- Closes the rear of a talking robot's soft vocal tube, and lets in the voice and a separate stream of unvoiced air.
- Datum: the tube's rear face, and the centre of its bore (x across, z up).
- Bore to fill: 24 mm long, 36 mm high, flat floor and roof 34 mm wide over corners rounded at 4 mm, sides sloping out to 42 mm at 3 mm above and below mid height, rounded there at 7 mm, and from there creased out to 49 mm at mid height.
- Voice block: lies against the rear face. It has a socket 16.1 mm in diameter and 3 mm deep round a 12 mm sound hole, centred at x = -4, z = -1.
- Unvoiced line: silicone tube, 8 mm outside and 5 mm inside, arriving at x = 12, z = 9.
- Sound: the voice block's small room and this passage together should ring above 1,450 Hz.
- Air pressure: 6 kPa at most.
- Yearly need: one.

The soft tube needs something rigid in its end to be bonded to, so the plug is milled from aluminium. It follows the bore's outline with 0.05 mm a side for adhesive. At 6 kPa the air pushes on it with 0.006 × 1,400 = 8.4 N, spread over some 3,500 mm² of bonded side.

A spigot 16 mm in diameter and 3 mm long centres the voice block. A long narrow neck would lower the pitch at which the small room rings. The 12 mm passage is therefore only 6 mm long, and then opens to 22 mm for the remaining 21 mm.

The unvoiced line has a socket 8.1 mm wide and 14 mm deep, which gives its adhesive length. A 5 mm hole carries on into the tube. Between socket and voice passage 3.8 mm of metal remains.

The model, in OpenSCAD:

```openscad
/*
Throat plug. Bonded into the rear of the bore. The voice block is cemented on its spigot, through which the sound comes in; the unvoiced line is bonded in its socket.

The brief's datum lies at x = 0, y = 206, z = 174; y runs to the rear.
*/

$fn = 96;
eps = 0.01;

TUBE_FRONT = 2;
TUBE_REAR = 206;
// the throat's plug fills the rest
BORE_H = 36;
BORE_L = 180;
BORE_Z = 174;
BORE_R = 4;
CREASE_R = 7;
// x, z and corner radius
BORE_SIDE = [
    [0, BORE_H / 2, 0],
    [17, BORE_H / 2, BORE_R],
    [21, 3, CREASE_R],
    [24.5, 0, 0],
    [21, -3, CREASE_R],
    [17, -BORE_H / 2, BORE_R],
    [0, -BORE_H / 2, 0]
];
// voiced and unvoiced inlets
VOICE_AT = [-4, 173];
HISS_AT = [12, 183];
HISS_SEAT = 14;
OUTLET_D = 16;
OUTLET_BORE = 12;
OUTLET_SEAT = 3;
GLUE_GAP = 0.1;
// the room is small and its way through the plug wide, so they ring above the vowels' second formant
FUNNEL_D = 22;
FUNNEL_L = 21;
LINE_D = 8;
LINE_BORE = 5;

OUTLET_FROM = TUBE_FRONT + BORE_L;
length = TUBE_REAR - OUTLET_FROM;

// A closed outline from the points of its +x half, which start and end on the middle.
function both_sides(half) = concat(
    half,
    [for (i = [len(half) - 2 : -1 : 1]) [-half[i][0], half[i][1], half[i][2]]]
);

function xy(p) = [p[0], p[1]];
function unit(v) = v / norm(v);

// The points of an arc of radius r that rounds corner p between its neighbours a and b.
function corner(a, p, b, r) =
    r == 0 ? [p] :
    let (
        u = unit(a - p),
        v = unit(b - p),
        half = acos(u * v) / 2,
        centre = p + unit(u + v) * r / sin(half),
        start = p + u * r / tan(half) - centre,
        from = atan2(start[1], start[0]),
        turn = sign(cross(v, u)) * (180 - 2 * half),
        steps = ceil($fn * abs(turn) / 360)
    )
    [for (i = [0 : steps])
        let (angle = from + turn * i / steps)
        centre + r * [cos(angle), sin(angle)]];

function rounded(points) =
    let (n = len(points))
    [for (i = [0 : n - 1])
        each corner(
            xy(points[(i + n - 1) % n]),
            xy(points[i]),
            xy(points[(i + 1) % n]),
            points[i][2]
        )];

module bore_section(gap = 0) {
    offset(delta = -gap)
        polygon(rounded(both_sides(BORE_SIDE)));
}

// A cylinder that runs to the rear from y, at = [x, z].
module rod(at, y, d, h) {
    translate([at[0], y, at[1]])
        rotate([-90, 0, 0])
            cylinder(d = d, h = h);
}

difference() {
    union() {
        translate([0, TUBE_REAR, BORE_Z])
            rotate([90, 0, 0])
                linear_extrude(height = length)
                    bore_section(gap = GLUE_GAP / 2);
        rod(VOICE_AT, TUBE_REAR - eps, OUTLET_D, OUTLET_SEAT + eps);
    }

    // voice inlet and its funnel
    rod(VOICE_AT, OUTLET_FROM - eps, OUTLET_BORE, length + OUTLET_SEAT + 2 * eps);
    rod(VOICE_AT, OUTLET_FROM - eps, FUNNEL_D, FUNNEL_L + eps);

    // unvoiced inlet and its line's socket
    rod(HISS_AT, OUTLET_FROM - eps, LINE_BORE, length + 2 * eps);
    rod(HISS_AT, TUBE_REAR - HISS_SEAT, LINE_D + GLUE_GAP, HISS_SEAT + eps);
}
```
